On the side of a robot's forearm are two windows through which a fitter reaches a drive belt. Each has a flat aluminium lid 4 mm thick, and the joint must keep out brick dust and spray so that the belt stays clean.

From the window's centre: the opening is 84 mm long and 40 mm wide, with 10 mm corner radii. The milled land round it is 120 × 60 mm. The lid is 116 × 56 mm with 7 mm corners. Four M5 screws sit at ±51 mm along and ±20 mm across. The lid is opened whenever the belt's tension is measured, so the seal must survive that and must not hang into the window, where the belt runs. Order quantity is 600 a year.

The land is broad and flat, so a plain frame of 2 mm sheet does the job. The sheet is closed-cell NBR sponge, as solid NBR is too stiff for the lid. It is die-cut in one stroke and can be taken off and used again.

It has the lid's outline, 116 × 56 mm, and the window's own opening, so no edge reaches the belt. That leaves 8 mm of rubber along the sides and 16 mm at the ends. The screws pass through the wide ends in 5.5 mm holes, with over 8 mm of rubber between hole and window, so dust that creeps along a screw still meets a seal. The screws also keep the frame in place while the lid is fitted. Tightened to 1.6 mm, it is squeezed by a fifth at the screws. Solid NBR needs about 1 MPa for that, which is 16 N on each millimetre of the lid's length from the two 8 mm sides. Over the 102 mm between screws this would bow the 4 mm lid by about 1.1 mm, and there is only 0.4 mm of squeeze to lose. Midway the long sides would hardly be pressed, and spray could get in. The squeezed ends would also bulge up to 2 mm into the window.

The sponge is therefore a soft grade that needs no more than 0.06 MPa for a squeeze of a quarter, or about 1 N on each millimetre of the lid's length. The lid then bows by less than 0.1 mm, the long sides keep a squeeze of about a sixth, and the cells take up the bulge. Sponge gives the screws no firm stop, so they are set by the 1.6 mm gap and held with threadlocker.

CAD program (FreeCAD, mm):

```python
"""Hatch gasket."""

import FreeCAD as App
import Part
from FreeCAD import Vector

CLEARANCE = {3: 3.4, 4: 4.5, 5: 5.5, 6: 6.6, 8: 9, 10: 11, 12: 13.5, 16: 17.5, 24: 26}


def corners(x, y, z=0):
    return [Vector(i * x, j * y, z) for i, j in ((1, 1), (-1, 1), (-1, -1), (1, -1))]


GASKET_T = 2  # soft closed-cell NBR sponge, squeezed to 1.6 under the lid
HATCH_L = 116
HATCH_W = 56
HATCH_WINDOW = (84, 40)
HATCH_SCREWS = corners(HATCH_L / 2 - 7, HATCH_W / 2 - 8)


def rounded(length, width, r, thickness):
    box = Part.makeBox(length, width, thickness, Vector(-length / 2, -width / 2, 0))
    uprights = [e for e in box.Edges if abs(e.CenterOfMass.z - thickness / 2) < 1e-6]
    return box.makeFillet(r, uprights)


def hatch_blank(thickness):
    hatch = rounded(HATCH_L, HATCH_W, 7, thickness)
    holes = [Part.makeCylinder(CLEARANCE[5] / 2, thickness, p) for p in HATCH_SCREWS]
    return hatch.cut(holes)


def make_hatch_gasket():
    return hatch_blank(GASKET_T).cut(rounded(*HATCH_WINDOW, 10, GASKET_T))


result = make_hatch_gasket()
Part.show(result)
```
